An infrared obstacle sensor looks forward from the flat deck of an indoor robot, and needs a stand. Measure from the point on the deck below the sensor's axis, in the plane where its front nut seats.

- The sensor is a threaded barrel, 17 mm across and 14.5 g with its window, held by two plastic nuts of 23 mm. It reaches 19 mm ahead of the plane and 24 mm behind it.
- Its axis is level, 34 mm above the deck.
- The deck has two M3 holes, 17 and 31 mm behind the plane, both 7.5 mm to the right of the axis.
- It must stand a 10 N knock along the barrel.
- 1,000 a year, with no money for a mould.

With no mould allowed, a single bend does the job: an upright for the barrel and a foot for the deck. I cut it by laser from 3 mm clear acrylic and bend it hot over a form, to an inside radius of 3 mm.

The upright is 26 mm wide, so the 23 mm nuts seat fully, and it ends in a half circle round the 17.3 mm barrel hole. Both deck holes lie well behind the upright, so the foot runs back 37 mm and still leaves 4.3 mm of sheet beyond the rear one.

A 14 mm square window below the barrel leaves two legs of 6 mm, the weakest place. The knock bends them with 10 N x 22.5 mm over 12 x 3² / 6 = 18 mm³, or 12.5 MPa. Acrylic bears several times that.

CAD program (build123d, mm):

```python
"""Left sensor bracket. Its origin is the brief's datum; x points left, y up and z forward."""

import math
from build123d import *

SIDES = (-1, 1)  # right, left
SHEET = 1.5  # only feeds lip's default fold, which this part overrides
FOLD = 2 * SHEET
M3_HOLE = 3.4
IR_HEIGHT = 34
IR_D = 17
IR_SHEET = 3
IR_WIDTH = 26
IR_SCREWS = [[(-11, s * 7.5) for s in SIDES], [(-31, -7.5), (-17, -7.5)]]  # ahead of the plane, left of the axis; this part takes the second pair


def outline(*corners, radius=0):
    """A polygon with rounded corners; a third number is that corner's own radius."""
    with BuildSketch() as shape:
        with BuildLine():
            FilletPolyline(*[c[:2] for c in corners], radius=[c[2] if len(c) > 2 else radius for c in corners], close=True)
        make_face()
    face = shape.face()
    return face if face.normal_at().Z > 0 else -face


def holes(diameter, *spots):
    with Locations(*spots):
        Circle(diameter / 2, mode=Mode.SUBTRACT)


def bend(outer, start, end, thickness, angle=90):
    """Adds a bend along start to end, an edge of the sheet that lies under the plane outer, on the edge's right.
    Gives the flange's outer face: x along the edge, y from the sharp corner."""
    a, b = outer.from_local_coords(start), outer.from_local_coords(end)
    along, normal = (b - a).normalized(), outer.z_dir
    hinge = Axis(a - normal * 2 * thickness, -along)
    revolve(Face(Wire.make_polygon([a, b, b - normal * thickness, a - normal * thickness])), hinge, angle)
    zero = a - along * along.dot(a - outer.origin) - normal.cross(along) * 2 * thickness * math.tan(math.radians(angle / 2))
    return Plane(Vertex(zero).rotate(hinge, angle).center(), x_dir=along, z_dir=normal.rotate(hinge, angle))


def lip(x0, x1, depth, fold=FOLD, radius=2):
    """A plain flange, from the end of its bend."""
    return outline((x0, fold), (x1, fold), (x1, depth, radius), (x0, depth, radius))


screws = IR_SCREWS[1]

half, fold = IR_WIDTH / 2, 2 * IR_SHEET
with BuildPart() as bracket:
    with BuildSketch():
        add(outline((-half, fold), (half, fold), (half, IR_HEIGHT), (-half, IR_HEIGHT)))
        with Locations((0, IR_HEIGHT)):
            Circle(half)
        holes(IR_D + 0.3, (0, IR_HEIGHT))
        with Locations((0, 14.5)):
            RectangleRounded(14, 14, 4, mode=Mode.SUBTRACT)
    extrude(amount=-IR_SHEET)
    with BuildSketch(bend(Plane.XY, (half, fold), (-half, fold), IR_SHEET)):
        add(lip(-half, half, 6 - screws[0][0], fold, 3))
        holes(M3_HOLE, *[(-y, -x) for x, y in screws])
    extrude(amount=-IR_SHEET)

result = bracket.part
```
